This is the floor of a pan-tilt camera head, bolted to the pan drive's output: a 30 mm pilot and eight M3 screws on a 40 mm circle, the first 22.5° from the x axis. The datum is the pan axis at the floor's underside, with x forward. Two uprights, 96 mm wide and centred on x = 0, carry the tilt axis; their inner faces lie at y = –39 and +52 mm, their edges are chamfered 2 mm, and two M5 screws at x = ±30 mm hold each. A cover with its inner walls at x = –92 and 97 mm and y = ±57 mm is sealed by 2 mm sponge tape squeezed to 1.4 mm, and screwed at both ends with M4 at y = ±36 mm. A board needs M3 threads at x = 54.5 and 89.5, y = ±41.5 mm. An 8 mm stop pin at x = –56 mm takes 48 N m at the end of travel. Ten a year, outdoors at –40 °C.

Everything in the head is located from this plate, so I mill it from 12 mm aluminium 6061-T6. That thickness leaves 3.5 mm above and below the M5 threads in its edges.

It measures 186.2 × 111.2 mm, which keeps the 1.4 mm tape gap to the cover all round. Two notches, 96.2 mm wide, take the uprights with 0.1 mm of play at each side. The screws clamp the uprights, and the notch walls stop them if they slip fore or aft. The inner corners have a 1.6 mm radius, cut with a 3 mm cutter. A 6 mm cutter would leave at least 3 mm, which is too round for the uprights: the ends of their 2 mm chamfers would run onto it, and hold each upright at least 0.2 mm off its seat. At 1.6 mm the chamfers clear the corners, even when an upright has slipped against a notch wall.

At the stop, 48 N m is 857 N on the pin, and the 8 mm hole holds the pin over the full 12 mm. The same torque loads the pan screws with 48 / 0.020 / 8 = 300 N each. Their heads are sunk 3 mm.

Two M5 threads face each upright, and two M4 threads face each end for the cover. Four M3 threads take the board.

The part in CadQuery (millimetres):

```python
"""Head base. The cheeks fill its two notches, and are bedded in sealant."""

import math
import cadquery as cq


def sin(degrees):
    return math.sin(math.radians(degrees))


def cos(degrees):
    return math.cos(math.radians(degrees))


def tan(degrees):
    return math.tan(math.radians(degrees))


def ring(diameter, count, start=0):
    """Points evenly spaced on a bolt circle."""
    return [(diameter / 2 * cos(start + 360 * k / count), diameter / 2 * sin(start + 360 * k / count)) for k in range(count)]


PRINT_WALL = 3
TAPE_GAP = 1.4
WAVE_FLANGE_T = 7
WAVE_OUT_SCREWS = ring(40, 8, 22.5)
JOINT_FACE = 28
SHAFT_PILOT_D = 30
SINK_D = 6
STOP_PIN_D = 8
PAN_PIN_R = 56
HEAD_BACK = -95
HEAD_FRONT = 100
HEAD_HALF = 60
HEAD_R = 12
BASE_T, BASE_SINK, CHEEK_W, CHEEK_SCREWS, FAR_CHEEK_T = 12, 3, 96, (-30, 30), 8
CHEEK_PLAY = 0.1
NOTCH_R = 1.6  # for a 3 mm cutter; the cheeks' 2 mm chamfers clear it
COVER_SCREWS = (-36, 36)
JOINT_BOARD = (44, 92)
TILT_BOARD_X = 72
BOARD_HOLE_IN = 4.5

PITCH = {2.5: 0.45, 3: 0.5, 4: 0.7, 5: 0.8, 6: 1, 8: 1.25, 10: 1.5, 12: 1.75, 16: 2}  # ISO 261 coarse
CLEAR = {2.5: 2.9, 3: 3.4, 4: 4.5, 5: 5.5, 6: 6.6, 8: 9, 10: 11, 12: 13.5}  # ISO 273 medium


def tapped(size, depth):
    """The room of a blind thread under z = 0, with the drilled hole below it."""
    core, floor = (size - PITCH[size]) / 2, -depth - 3 * PITCH[size]
    return (
        cq.Workplane("XZ")
        .polyline([(0, 0), (size / 2, 0), (size / 2, -depth), (core, -depth), (core, floor), (0, floor - core / tan(59))])
        .close()
        .revolve(360, (0, 0, 0), (0, 1, 0))
    )


DRIVE_CHEEK_T = JOINT_FACE - WAVE_FLANGE_T

inset = PRINT_WALL + TAPE_GAP
back, front, half, notch = HEAD_BACK + inset, HEAD_FRONT - inset, HEAD_HALF - inset, CHEEK_W / 2 + CHEEK_PLAY
near, far, corner = DRIVE_CHEEK_T - HEAD_HALF, HEAD_HALF - FAR_CHEEK_T, HEAD_R - inset

cheek_screws = [cq.Plane((x, y, BASE_T / 2), (0, 0, 1), (0, y, 0)) for y in (near, far) for x in CHEEK_SCREWS]
cover_screws = [cq.Plane((x, y, BASE_T / 2), (0, 0, 1), (x, 0, 0)) for x in (back, front) for y in COVER_SCREWS]

base = (
    cq.Workplane("XY")
    .center((back + front) / 2, 0)
    .rect(front - back, 2 * half)
    .extrude(BASE_T)
    .edges("|Z")
    .fillet(corner)
)

# Notches for the cheeks
for floor, edge in ((near, -half), (far, half)):
    base = base.cut(
        cq.Workplane("XY").center(0, (floor + edge) / 2).rect(2 * notch, abs(edge - floor)).extrude(BASE_T)
    )
base = (
    base.edges("|Z")
    .filter(lambda e: abs(e.Center().x) < notch + 1 and abs(e.Center().y) > half - 0.1)
    .fillet(0.3)
)
base = (
    base.edges("|Z")
    .filter(lambda e: abs(e.Center().x) < notch + 1 and near - 1 < e.Center().y < far + 1)
    .fillet(NOTCH_R)
)

base = (
    base.faces(">Z")
    .workplane(origin=(0, 0, BASE_T))
    .hole(SHAFT_PILOT_D)
    .pushPoints(WAVE_OUT_SCREWS)
    .cboreHole(CLEAR[3], SINK_D, BASE_SINK)
    .pushPoints([(-PAN_PIN_R, 0)])
    .hole(STOP_PIN_D)
    .pushPoints([
        (TILT_BOARD_X + i * (JOINT_BOARD[0] / 2 - BOARD_HOLE_IN), j * (JOINT_BOARD[1] / 2 - BOARD_HOLE_IN))
        for i in (-1, 1) for j in (-1, 1)
    ])
    .hole(3)  # M3
)

for planes, thread in ((cheek_screws, tapped(5, 10)), (cover_screws, tapped(4, 9))):
    for plane in planes:
        base = base.cut(cq.Workplane(obj=thread.val().moved(cq.Location(plane))))

result = base
```
